A permanent-magnet rotor needs a closing ring at each end, which also gives us metal to remove when we balance it. The rotor turns at up to 4,000 rpm.

The ring sits on a knurled shaft seat of 28.06 and must stay put without a key. The sheet stack is 68.4 across; its magnets lie between flats at radius 32 and an outside diameter of 72. At the front, the shaft's collar, 38 across, stands 3 mm from the stack and bears on the ring. The stator around the rotor has a bore of 74, and the rotor is pushed through it at assembly. The ring must not lead flux from one magnet to the next. We use two in each motor, 6,000 a year.

Steel across the magnets' ends would short their flux, so the ring is 6061-T6 aluminium, turned and bored from bar and parted off.

It is 3 mm thick, which fills the space between stack and collar. At 70 mm across it covers the magnets' ends from their flats at radius 32 out to 35, yet stays 1 mm inside their outer surface and 2 mm clear of the stator on the radius. The 28 mm bore presses onto the knurl with 0.06 of interference.

The plain disc leaves its face outside the collar free for balancing. A 5 mm hole at radius 29, sunk 2.5 mm deep with a flat-bottomed drill, takes away 0.13 g, a correction of 3.8 g mm, and stops 0.5 mm short of the sheets. Bore and rim are chamfered on both sides, so the ring fits either way round.

The part in FreeCAD (millimetres):

```python
"""Balance ring. Ends the stack and the magnets; the rotor is balanced by drilling into it."""

import FreeCAD as App
import Part
from FreeCAD import Vector

ROTOR_SEAT_D = 28
BALANCE_D = 70
BALANCE_T = 3


def section(points):
    """Half a section through the axis, from points (radius, z). A third number chamfers that corner."""
    corners = []
    for i, (r, z, size) in enumerate(points):
        corner = Vector(r, 0, z)
        for neighbour in (points[i - 1], points[(i + 1) % len(points)]):
            direction = (Vector(neighbour[0], 0, neighbour[1]) - corner).normalize()
            corners.append(corner + direction * size)
    return Part.Face(Part.makePolygon(corners + corners[:1]))


# The balancing holes differ from rotor to rotor, and are left out
ring = section([
    (ROTOR_SEAT_D / 2, 0, 0.5),
    (BALANCE_D / 2, 0, 0.3),
    (BALANCE_D / 2, BALANCE_T, 0.3),
    (ROTOR_SEAT_D / 2, BALANCE_T, 0.5),
]).revolve(Vector(0, 0, 0), Vector(0, 0, 1), 360)

result = ring
Part.show(result)
```
